- Two of these hang a guide-wire sensor under a vehicle, 100 mm apart.
- Above: a 10 mm steel shelf, its underside 215 mm over the floor, with a 9 mm hole for an M8 x 30 screw from the top.
- Below: the sensor's 10 mm lid, its top face 105 mm over the floor, with an M8 x 30 screw from inside and a 1 mm seal under the screw's head.
- The sensor has coils that pick up a weak alternating field; metal near them disturbs it.
- Load: under 2 kg for the pair, with shocks from floor joints.
- Splashes of coolant and dirt.
- 160 a year.

The distance is given: 215 - 105 = 110 mm. What remains is the material. A steel or aluminium post would stand close to the coils and carry eddy currents. Acetal is neither magnetic nor conductive, and coolant doesn't harm it.

The load is tiny, so the diameter follows from the threads and from stiffness. At 30 mm there are 11 mm of plastic round an M8 thread, and the post has a broad foot at each end, so the sensor doesn't swing.

Both ends have the same thread, 22 mm deep. The screws enter by 20 mm at the top and 19 mm at the bottom, over two diameters, which suits a soft material. The post can go in either way up. It is cut from round bar, faced, drilled and tapped on the lathe.

CAD program (FreeCAD, mm):

```python
"""Sensor post, upright; z = 0 is its lower end, 105 mm over the floor."""

import FreeCAD as App
import Part
from FreeCAD import Vector

SHELF_Z = 215
SENSOR = (180, 125, 60)
SENSOR_Z = 35
SENSOR_LID = 10
PITCH = {3: 0.5, 4: 0.7, 5: 0.8, 6: 1, 8: 1.25, 10: 1.5, 12: 1.75, 14: 2, 16: 2, 20: 2.5, 24: 3}
UP = Vector(0, 0, 1)
DOWN = Vector(0, 0, -1)


def drill(shape, places, d, depth):
    """Each place is a point on a face and the way the face looks."""
    return shape.cut([Part.makeCylinder(d / 2, depth, point, way * -1) for point, way in places])


def tap(shape, places, d, depth):
    """Blind tapped holes, drilled four pitches deeper than their thread."""
    shape = drill(shape, places, d, depth)
    return drill(shape, places, d - PITCH[d], depth + 4 * PITCH[d])


SENSOR_TOP = SENSOR_Z + SENSOR[2] + SENSOR_LID
SENSOR_POST_L = SHELF_Z - SENSOR_TOP


def make_sensor_post():
    post = Part.makeCylinder(15, SENSOR_POST_L)
    return tap(post, [(Vector(0, 0, SENSOR_POST_L), UP), (Vector(0, 0, 0), DOWN)], 8, 22)


result = make_sensor_post()
Part.show(result)
```
